We need a floor for a camera drone's body; the camera hangs from it. x is across and y aft, from the body's centre. The side walls are at x = ±49.

M3 threads above: end walls at (±43, ±101), ribs at (±36.5, -23) and (±36.5, 3). Four rubber balls stand on the floor and button into 10 mm holes in 2 mm plate. They are 72 mm apart across and 78 along, centred on (0, -49), where the camera's cable comes through a 12 mm grommet. The camera weighs 17 N and pulls up to 38 N in a climb.

A range sensor looks down at (-29.5, 45): body 19 wide and 30 long, M2 ears at y = 26 and 64. A radio has M2.5 threads at (27, 17) and (27, 83). The nose cover has two at (±8, -109.5). Yearly need 200, low cost, antennas nearby.

The balls ask for a 2 mm plate, and everything else is holes, so this is routed from phenolic laminate. It costs less than carbon plate and leaves the antennas unscreened. The price is stiffness, so I check where the load goes. Each ball carries 38 / 4 = 9.5 N, and its centre lies 13 mm from a row of screws at a rib or end wall, so the plate has only short spans to bridge.

The main plate is 97.8 mm wide, which leaves 0.1 mm at each side wall, and 208 mm long. A lip 26 mm wide runs 10 mm further forward to take the nose cover's two screws.

The range sensor gets a window 19.6 x 30.6 mm, 0.3 mm clear all round, with corners of 2 mm radius. Holes for M3, M2.5 and M2 screws are 3.4, 2.9 and 2.4 mm.

The model, in CadQuery:

```python
"""Belly plate."""

import cadquery as cq

CLEAR = {2: 2.4, 2.5: 2.9, 3: 3.4}
FRAME_X = 49
FRAME_Y = 104
PLATE = 2
BULK_T = 6
BULK_Y = FRAME_Y - BULK_T / 2
BULK_END = 43
COVER_Y = FRAME_Y + 5.5
LIP_X = 8
LIP_W = 26
LIP_L = 10
RIB_TOP_X = 36.5
LEG_Y = -10
LEG_HOLES_Y = (LEG_Y - 13, LEG_Y + 13)
RANGER_W = 30
RANGER_H = 19
RANGER_HOLES = 38
DOWN_EYE = (-29.5, 45)
MOUNT_Y = -49
MOUNT_WAY = 12
DAMPERS = [(x, MOUNT_Y + y) for x in (36, -36) for y in (39, -39)]
DAMPER_NECK = 10
RADIO, RADIO_HOLES = (27, 50), [(0, 33), (0, -33)]


def shifted(points, dx, dy):
    return [(x + dx, y + dy) for x, y in points]


END_HOLES = [(s * BULK_END, t * BULK_Y) for s in (1, -1) for t in (1, -1)]
RIB_HOLES = [(s * RIB_TOP_X, y) for s in (1, -1) for y in LEG_HOLES_Y]
DOWN_EARS = shifted([(0, -RANGER_HOLES / 2), (0, RANGER_HOLES / 2)], *DOWN_EYE)
NOSE_LIP = [(-LIP_X, -COVER_Y), (LIP_X, -COVER_Y)]

lip = (
    cq.Workplane("XY")
    .center(0, -FRAME_Y)
    .rect(LIP_W, 2 * LIP_L)
    .extrude(PLATE)
    .edges("|Z and <Y")
    .fillet(3)
)

down_window = (
    cq.Workplane("XY")
    .center(*DOWN_EYE)
    .rect(RANGER_H + 0.6, RANGER_W + 0.6)
    .extrude(PLATE)
    .edges("|Z")
    .fillet(2)
)

belly = (
    cq.Workplane("XY")
    .rect(2 * (FRAME_X - 0.1), 2 * FRAME_Y)
    .extrude(PLATE)
    .edges("|Z")
    .fillet(1)
    .union(lip)
    .edges("|Z")
    .edges(
        cq.selectors.BoxSelector(
            (-LIP_W / 2 - 1, -FRAME_Y - 1, -1),
            (LIP_W / 2 + 1, -FRAME_Y + 1, PLATE + 1),
        )
    )
    .fillet(2)
    .cut(down_window)
)

belly = (
    belly.faces(">Z")
    .workplane(origin=(0, 0, PLATE))
    .pushPoints([(0, MOUNT_Y)])
    .hole(MOUNT_WAY)
    .pushPoints(END_HOLES + RIB_HOLES)
    .hole(CLEAR[3])
    .pushPoints(DAMPERS)
    .hole(DAMPER_NECK)
    .pushPoints(shifted(RADIO_HOLES, *RADIO) + NOSE_LIP)
    .hole(CLEAR[2.5])
    .pushPoints(DOWN_EARS)
    .hole(CLEAR[2])
)

result = belly
```
